The swinging link of a robot's wrist. From where its two axes cross: x to the tool, y along the swing axis.

- It swings ±120° in a fork: cheeks at y ±48, throat 87 behind the axis.
- Swing reducer: output face y 42, pilot Ø64, eight M4 threads on Ø54, 4 mm dowel at x 27. Peak 44 N m.
- Opposite: ball bearing 50 × 65 × 7 from y −44 to −37; it must not fight the reducer. Leads enter through it.
- Tool drive: Ø70 from x 75 to 99, eight M3 screws on Ø64; its motor, 40 mm square, reaches back to x −35.
- Lip seal Ø80 × 8 from x 104; turning flange Ø91 from x 114.
- 6 mm setting pins: along y at x 0, z 53, outside the body, into a lug on the fork from y −60 to −49; and across the front rim, radius 45.5, 158° from +y towards +z.
- Splashed water. 500 a year.

The housing wraps a motor and has openings on three sides. A sand casting round one core gives that shape in A356 with walls of 5 mm at top, bottom and rear, 7 mm round the barrel's cavity and 10 to 12 mm at the sides that carry bearing and reducer, and keeps the swinging mass low.

The body ends 55 mm behind the axis and is 46 mm high to each side. Its rear corners swing at less than √(55² + 46²) = 72 mm, inside the 87 mm throat. Its side faces stand at y ±46.5, which leaves 1.5 mm to each cheek.

An 8 mm wall takes the reducer's screws from inside. On the other side the bearing's seat runs 0.5 mm past the bearing's inner end, so the reducer alone fixes the housing along y.

A Ø91 barrel carries the tool drive up to x 112. It leaves 5.5 mm of metal round the seal's seat, 2.5 mm at the setting pin's groove, and matches the turning flange. The drive goes in from the front against a ledge at x 75.

A cast lug with a 6 mm hole and a groove in the front rim take the setting pins.

The model, in CadQuery:

```python
"""Wrist housing."""

import cadquery as cq

STOCK = 2.5
DRAFT = 1.2
LEAD = 0.5
PITCH = {3: 0.5, 4: 0.7, 5: 0.8, 6: 1.0, 8: 1.25, 10: 1.5, 12: 1.5, 22: 1.5, 25: 1.5}
CLEARANCE = {3: 3.4, 4: 4.5, 5: 5.5, 6: 6.6, 8: 9, 10: 11}
DOWEL_LEAD = 0.3
DOWEL_GRIP = 0.02  # a link's hole for a reducer's dowel is reamed so much under size, and half as much in steel
HOLLOW_17 = dict(length=31, out=64, out_pcd=54, out_bolts=8, out_bolt=4, dowel=4, shaft=32)  # swing reducer; its own input shaft is slimmer
OPEN_14 = dict(d=70, pcd=64, bolts=8, bolt=3)  # tool drive's reducer
ZERO_HOLE = 6
ZERO_DEEP = 16
FORE_HALF = 73
IDLE_BEARING = (50, 65, 7)
IDLE_Y = -44
IDLE_FLOAT = 0.5
WRIST_X, WRIST_HALF, WRIST_HIGH, WRIST_EDGE, WRIST_WALL, TRUNNION, TRUNNION_Y = (-55, 42), 44, 46, 9, 5, 78, 46.5
BARREL, BARREL_END, LUG_Z, LUG, LUG_Y, J6_ZERO_ANGLE = 91, 112, 53, (14, 11), (-37.5, -54.5), 158
J5_SEAT = FORE_HALF - HOLLOW_17["length"]
J6_BACK = 82
ADAPTER = 7
J6_SEAL = (65, 80, 8)
BARREL_SEAM = 80
SEAM = 1


def block(a, b, radius, height, edge):
    """A rounded block over the spans a and b, drafted both ways from the XY plane."""
    half = (
        cq.Workplane("XY", origin=((a[0] + a[1]) / 2, (b[0] + b[1]) / 2, 0))
        .placeSketch(cq.Sketch().rect(a[1] - a[0], b[1] - b[0]).vertices().fillet(radius))
        .extrude(height, taper=DRAFT)
    )
    return half.mirror("XY", union=True).faces("<Z or >Z").edges().fillet(edge)


def turned(points):
    """A piece that is turned about X, from its half section (x, radius)."""
    return cq.Workplane("XY").polyline(points).close().revolve(360, (0, 0, 0), (1, 0, 0))


def round_at(x):
    """Selects the circular edge of a turned piece at x."""
    return cq.selectors.NearestToPointSelector((x, 0, 0))


def seat(mouth, d, depth):
    """The cutter for a seat that goes down from a workplane, with its lead-in chamfer."""
    r = d / 2
    cutter = (
        cq.Workplane("XZ")
        .polyline([(0, 0), (r + LEAD, 0), (r, -LEAD), (r, -depth), (0, -depth)])
        .close()
        .revolve(360, (0, 0, 0), (0, 1, 0))
    )
    return cutter.val().moved(cq.Location(mouth.plane))


def zero_lug(x, y, root):
    """The lug whose hole lines up with that of the fork's lug at the swing's zero."""
    half = LUG[0] / 2
    front = (
        cq.Workplane("XZ", origin=(0, y + 10, 0))
        .polyline([
            (x - half - 0.6, root - 1),
            (x + half + 0.6, root - 1),
            (x + half - 0.1, LUG_Z + 6),
            (x - half + 0.1, LUG_Z + 6),
        ])
        .close()
        .extrude(20)
        .edges("|Y and >Z")
        .fillet(6.5)
    )
    return (
        cq.Workplane("XY", origin=(x, y, root))
        .rect(LUG[0] + 4, LUG[1])
        .extrude(30, taper=1.5)
        .intersect(front)
    )


J5_WALL = J5_SEAT - 8
J6_LEDGE = J6_BACK - ADAPTER


def wrist_skin():
    barrel = turned([
        (15, 0),
        (15, BARREL / 2 - 4),
        (WRIST_X[1] - 8, BARREL / 2),
        (BARREL_SEAM - SEAM, BARREL / 2),
        (BARREL_SEAM, BARREL / 2 - SEAM),
        (BARREL_SEAM + SEAM, BARREL / 2),
        (BARREL_END, BARREL / 2),
        (BARREL_END, 0),
    ]).edges(round_at(WRIST_X[1] - 8)).fillet(20)
    trunnions = cq.Workplane("XZ").circle(TRUNNION / 2).extrude(TRUNNION_Y, both=True)
    return (
        block(WRIST_X, (-WRIST_HALF, WRIST_HALF), WRIST_EDGE + 2, WRIST_HIGH, WRIST_EDGE - 2)
        .union(barrel)
        .union(trunnions)
        .union(zero_lug(0, LUG_Y[0], WRIST_HIGH - 8))
    )


def wrist_room():
    barrel = turned([
        (25, 0),
        (25, 30),
        (WRIST_X[1] + 2, BARREL / 2 - 7),
        (J6_LEDGE - 14, BARREL / 2 - 7),
        (J6_LEDGE - 13, 26),
        (J6_LEDGE + STOCK, 26),
        (J6_LEDGE + STOCK + 0.5, OPEN_14["d"] / 2 - 2),
        (BARREL_END + 3, OPEN_14["d"] / 2 - 2),
        (BARREL_END + 3, 0),
    ])
    barrel = barrel.edges(round_at(WRIST_X[1] + 2)).fillet(6)
    barrel = barrel.edges(round_at(J6_LEDGE - 14)).fillet(4)
    idle_side = cq.Workplane("XZ", origin=(0, -25, 0)).circle((IDLE_BEARING[1] - 7) / 2).extrude(27)
    drive_side = cq.Workplane("XZ", origin=(0, 25, 0)).circle((HOLLOW_17["shaft"] + 2) / 2).extrude(-27)
    return (
        block((WRIST_X[0] + WRIST_WALL, WRIST_X[1] - WRIST_WALL - 2), (-34, J5_WALL - 2), 6, WRIST_HIGH - WRIST_WALL, 4)
        .union(barrel)
        .union(idle_side)
        .union(drive_side)
    )


wrist = wrist_skin().cut(wrist_room())

# machined face inside the swing reducer's wall
shoulder_d = IDLE_BEARING[1] - 2.5
wrist = wrist.cut(cq.Workplane("XZ", origin=(0, J5_WALL, 0)).circle(shoulder_d / 2).extrude(4 * STOCK))

# round-bottomed groove for the tool drive's zero pin
groove = (
    cq.Workplane("YZ", origin=(BARREL_END, 0, 0))
    .center(BARREL / 2 + 0.75 * ZERO_HOLE, 0)
    .slot2D(2.5 * ZERO_HOLE, ZERO_HOLE)
    .extrude(-ZERO_DEEP)
    .rotate((0, 0, 0), (1, 0, 0), J6_ZERO_ANGLE)
)
wrist = wrist.cut(groove)

# swing reducer
j5_seat = cq.Workplane("ZX", origin=(0, J5_SEAT, 0))
j5_through = J5_SEAT - J5_WALL + STOCK
dowel = round(HOLLOW_17["dowel"] - DOWEL_GRIP, 2)
wrist = (
    wrist.cut(seat(cq.Workplane("ZX", origin=(0, TRUNNION_Y, 0)), HOLLOW_17["out"], TRUNNION_Y - J5_SEAT))
    .copyWorkplane(j5_seat)
    .hole(HOLLOW_17["shaft"] + 6, j5_through)
    .copyWorkplane(j5_seat)
    .polarArray(HOLLOW_17["out_pcd"] / 2, 180 / HOLLOW_17["out_bolts"], 360, HOLLOW_17["out_bolts"])
    .hole(CLEARANCE[HOLLOW_17["out_bolt"]], j5_through)
    .copyWorkplane(j5_seat)
    .pushPoints([(0, HOLLOW_17["out_pcd"] / 2)])
    .cskHole(dowel, dowel + 2 * DOWEL_LEAD, 90, j5_through)
)

# idle bearing and the lug's hole
bearing_floor = IDLE_Y + IDLE_BEARING[2] + IDLE_FLOAT
wrist = (
    wrist.cut(seat(cq.Workplane("XZ", origin=(0, -TRUNNION_Y, 0)), IDLE_BEARING[1], TRUNNION_Y + bearing_floor))
    .copyWorkplane(cq.Workplane("XZ", origin=(0, bearing_floor, 0)))
    .hole(shoulder_d, 6)
    .copyWorkplane(cq.Workplane("XZ", origin=(0, LUG_Y[0] - LUG[1] / 2, 0)))
    .pushPoints([(0, LUG_Z)])
    .hole(ZERO_HOLE, LUG[1])
)

# seal, tool drive's reducer and motor
j6_mouth = BARREL_END - J6_SEAL[2]
j6_ledge = cq.Workplane("YZ", origin=(J6_LEDGE, 0, 0))
bolt = OPEN_14["bolt"]
wrist = (
    wrist.cut(seat(cq.Workplane("YZ", origin=(BARREL_END, 0, 0)), J6_SEAL[1], J6_SEAL[2]))
    .cut(seat(cq.Workplane("YZ", origin=(j6_mouth, 0, 0)), OPEN_14["d"], j6_mouth - J6_LEDGE))
    .copyWorkplane(j6_ledge)
    .hole(57, 16)
    # threaded to depth, and drilled three pitches further
    .copyWorkplane(j6_ledge)
    .polarArray(OPEN_14["pcd"] / 2, 180 / OPEN_14["bolts"], 360, OPEN_14["bolts"])
    .cboreHole(bolt - PITCH[bolt], bolt, 7, 7 + 3 * PITCH[bolt])
)

result = wrist
```
